A cold trap hangs below a gate valve in a vacuum plant. This flange joins the trap's housing to the valve. Depths are from the valve face.

- Valve: 400 mm bore, 510 mm outside, eight M12 bolts on a 480 mm circle, flat face without a seal.
- Seal: one NBR ring, 425 mm inside, 7 mm cord. The steel faces must meet when the bolts are tight.
- Housing neck: steel, 430 mm outside and 424 mm inside, ending 12 mm below the valve face. Its joint with the flange must be vacuum-tight, with no crevice open to the vacuum.
- The housing's fill port lies midway between two bolts.
- Beside the flange, the housing's ports leave a 550 mm circle free.
- Air on the closed bore presses with 0.101 MPa × π × 200² = 12.7 kN.
- Vacuum to 10⁻⁶ mbar, room at 10 to 40 °C, solvent washing.
- Quantity: 60 a year.

The valve brings no seal, so the groove is in this flange. Its inner wall is 430 mm across, and the 425 mm ring is stretched onto it. That holds the ring in place during fitting and backs it against the air, which pushes inward. Stretching thins the cord to 6.96 mm; a depth of 5.5 mm squeezes it by 21% when the faces meet. The 9 mm width leaves room for the rubber to spread.

The flange is a flame-cut ring of S235, turned to 15 mm thick. A socket 3 mm deep and 431 mm across centres the neck. Inside the neck, a ledge runs in to the 400 mm bore and gives a corner for the weld. Welding there closes the gap on the vacuum side.

Welding distorts the ring, so seal face, groove and holes are cut afterwards. The eight holes are 14 mm, 2 mm over the bolts. Their mouths are chamfered 0.5 mm and the groove's lips 0.25 mm, so that no burr stands on the face or cuts the ring.

The part in build123d (millimetres):

```python
"""Top flange. z = 0 is the side toward the housing, and the valve face is at z = TOP_T. The fill port is at 10.5 degrees from X."""

from build123d import *

BORE_R, FLANGE_R, BOLT_R = 200, 255, 240
BOLTS = 8
BOLT_ANGLE = -12
BOLT_HOLE = 14
TOP_T = 15
EDGE = 0.7
GROOVE_ID = 430
GROOVE_W = 9
GROOVE_DEPTH = 5.5
SOCKET = 3
SPUN_GAP = 0.5
HOLE_BREAK, LIP_BREAK = 0.5, 0.25  # chamfers on hole mouths, and on the groove's lips
NECK_R = 215
BOLT_PLACES = PolarLocations(BOLT_R, BOLTS, BOLT_ANGLE).locations


def turned(section):
    """A round piece, from the (r, z) corners of its section."""
    with BuildPart() as piece:
        with BuildSketch(Plane.XZ):
            Polygon(*section, align=None)
        revolve(axis=Axis.Z)
    return piece.part


def rim(thickness):
    return [(FLANGE_R - EDGE, 0), (FLANGE_R, EDGE), (FLANGE_R, thickness - EDGE), (FLANGE_R - EDGE, thickness)]


def seal_groove(face):
    """The ring is stretched onto the inner wall, which keeps it in and backs it against the air."""
    inner, outer, lip, floor = GROOVE_ID / 2, GROOVE_ID / 2 + GROOVE_W, face - LIP_BREAK, face - GROOVE_DEPTH
    return [(outer + LIP_BREAK, face), (outer, lip), (outer, floor), (inner, floor), (inner, lip), (inner - LIP_BREAK, face)]


def top_flange_bore():
    return [(BORE_R + EDGE, TOP_T), (BORE_R, TOP_T - EDGE), (BORE_R, SOCKET + EDGE), (BORE_R + EDGE, SOCKET),
            (NECK_R + SPUN_GAP, SOCKET), (NECK_R + SPUN_GAP, 0)]


with BuildPart() as flange:
    add(turned(rim(TOP_T) + seal_groove(TOP_T) + top_flange_bore()))
    with Locations(BOLT_PLACES):
        Hole(BOLT_HOLE / 2)
    chamfer(flange.edges().filter_by(GeomType.CIRCLE).group_by(SortBy.RADIUS)[0], HOLE_BREAK)

result = flange.part
```
